Guard the spinning blades of a small mower, and rise and fall with them.

Datum: cutter axis; z = 0 under the blades, up positive; the front is toward -y (mm).

- Blades sweep radius 125, and a corner reaches 126.2 when one swings back on its pivot; their screw heads reach z = -3. The disc, of radius 106, stays below z = 11.
- Motor cup above: 86 across, floor at z = 26, four M4 threads on a 68 circle at 0°, 90°, 180° and 270°. Its cooling fins hang between them to z = 12, at radius 25 to 41, and need air from the disc.
- The hull's belly, with an 86.3 opening for the cup, comes down to z = 30 at the highest cut. This part must stop the travel there.
- Hull walls 136 to each side; battery door 146 ahead.
- Ground at z = -20 at the lowest cut.
- Standing grass enters from the front, through gaps of at most 6.
- Must catch a loose blade: 3 g at 38 m/s.
- Wet grass, stones. 20,000 a year.

A shallow cone with a skirt covers the blades. The skirt's inside lies at radius 128.6 to 128.9 mm, about 3.8 mm outside the tips and 2.6 mm outside the corner of a blade that swings back, and it reaches z = -5, below blades and screw heads. Its outer radius of 132 mm leaves about 4 mm to the hull's walls.

Over 80° at the front, 23 teeth replace the skirt. At 3.4° apart and about 3 mm thick, they leave gaps of 4.4 to 5.2 mm. They are 12 mm deep at the root and slope back toward the ground, so they ride over tufts. At radius 141 mm they clear the battery door by nearly 5 mm.

A 95 mm eye under the cup lets the disc draw air over the fins. Four tabs cross it to the M4 threads. A block on each tab fits outside the cup with 0.2 mm to centre the guard, and its top at z = 30 meets the belly as the stop.

Glass-filled polypropylene shrugs off wet grass and moulds in a straight pull. The loose blade carries ½ × 0.003 × 38² = 2.2 J; the skirt, about 3 mm thick, is to be tested for that. So is the comb, which takes the blow over 80° of the circle. Its teeth are free at their lower ends and may snap, and a blade that has glanced off and turned on edge, 0.6 mm thick, fits through their gaps. Until the comb has held blades shot at it both flat and on edge, it isn't shown to catch them.

The part in CadQuery (millimetres):

```python
"""Blade shield. A closed skirt round the blades, with a fine comb at the front."""

import cadquery as cq

WALL = 3
DRAFT = 1
LAND = 2.9
CLEAR = {2.9: 3.2, 3.5: 3.9, 4.2: 4.6, 4.8: 5.2, 4: 4.5, 5: 5.5, 6: 6.6}  # clearance holes
FLOOR_Z = 100
CUT_HEIGHT = 45
CUT_TRAVEL = 25
CUP_R = 43
CUP_FLOOR = 26
SHIELD_PCD = 68
SHIELD_R = 132
SHIELD_RIM, SHIELD_LOW, SHIELD_EYE = 10, -5, 47.5  # the skirt reaches below the blades and their screws; the disc draws air in at the eye
COMB_TEETH, COMB_STEP, COMB_R = 23, 3.4, 141  # grass enters at the front, through gaps of 5


def sector(points, angle=360, first=0):
    """A half section (r, z), revolved about z through angle, from first."""
    return (
        cq.Workplane("XZ")
        .polyline(points)
        .close()
        .revolve(angle, (0, 0, 0), (0, 1, 0))
        .rotate((0, 0, 0), (0, 0, 1), first)
    )


def fin(*rows):
    """A radial fin through rows (inner r, outer r, thickness, z)."""
    wires = [
        cq.Wire.makePolygon([(a, -t / 2, z), (b, -t / 2, z), (b, t / 2, z), (a, t / 2, z)], close=True)
        for a, b, t, z in rows
    ]
    return cq.Solid.makeLoft(wires, True)


def ring(shape, angles):
    """Copies of a shape, turned about z."""
    return cq.Workplane("XY").newObject([shape.rotate((0, 0, 0), (0, 0, 1), a) for a in angles])


r, top, low, eye, stop = SHIELD_R, CUP_FLOOR, CUP_FLOOR - WALL, SHIELD_EYE, FLOOR_Z - CUT_HEIGHT - CUT_TRAVEL
mouth = (COMB_TEETH + 1) * COMB_STEP - 1.4

body = sector([
    (eye, low), (eye + 0.15, low - 4), (eye + 2.3, low - 4), (eye + 2.5, low), (r - 30, low),
    (r - 3.8, SHIELD_RIM), (r, SHIELD_RIM), (r - 0.04, SHIELD_RIM + 1.8), (r - 29.3, top), (eye + 0.1, top),
])
body = body.union(sector(
    [(r - 3.4, SHIELD_RIM), (r - 3.1, SHIELD_LOW), (r - 0.4, SHIELD_LOW), (r - 0.1, SHIELD_RIM)],
    360 - mouth, mouth / 2 - 90,
))
body = body.union(sector(
    [(r - 3, SHIELD_RIM), (COMB_R + 0.3, SHIELD_RIM), (COMB_R + 0.2, SHIELD_RIM + LAND), (r - 3, SHIELD_RIM + LAND)],
    mouth + 4, -92 - mouth / 2,
))

# each tooth's front edge is a ramp
teeth = [-90 + (k - (COMB_TEETH - 1) / 2) * COMB_STEP for k in range(COMB_TEETH)]
body = body.union(ring(fin((r - 3.4, COMB_R, 3.2, SHIELD_RIM), (r - 3.1, r + 2, 2.8, SHIELD_LOW)), teeth))
body = body.union(ring(fin((r - 6, COMB_R - 1, 2.2, SHIELD_RIM + 2), (r - 18, r - 15.5, 1.9, SHIELD_RIM + 9)), teeth))

# tabs under the cup; their blocks centre it, and meet the hull's belly at the highest cut
quarters = [0, 90, 180, 270]
tab_outline = (
    cq.Sketch()
    .polygon([(28, -6), (eye + 1, -13), (eye + 1, 13), (28, 6), (28, -6)])
    .vertices("<X")
    .fillet(2)
)
tab = cq.Workplane("XY", origin=(0, 0, low)).placeSketch(tab_outline).extrude(top - low, taper=DRAFT)
block = (
    cq.Workplane("XY", origin=(CUP_R + 1.6, 0, top - 1))
    .rect(2.8, 16)
    .extrude(stop - top + 1, taper=DRAFT)
)
body = body.union(ring(tab.val(), quarters)).union(ring(block.val(), quarters))

holes = (
    cq.Workplane("XY", origin=(0, 0, low - 1))
    .polarArray(SHIELD_PCD / 2, 0, 360, 4)
    .circle(CLEAR[4] / 2)
    .extrude(top - low + 2)
)
result = body.cut(holes)
```
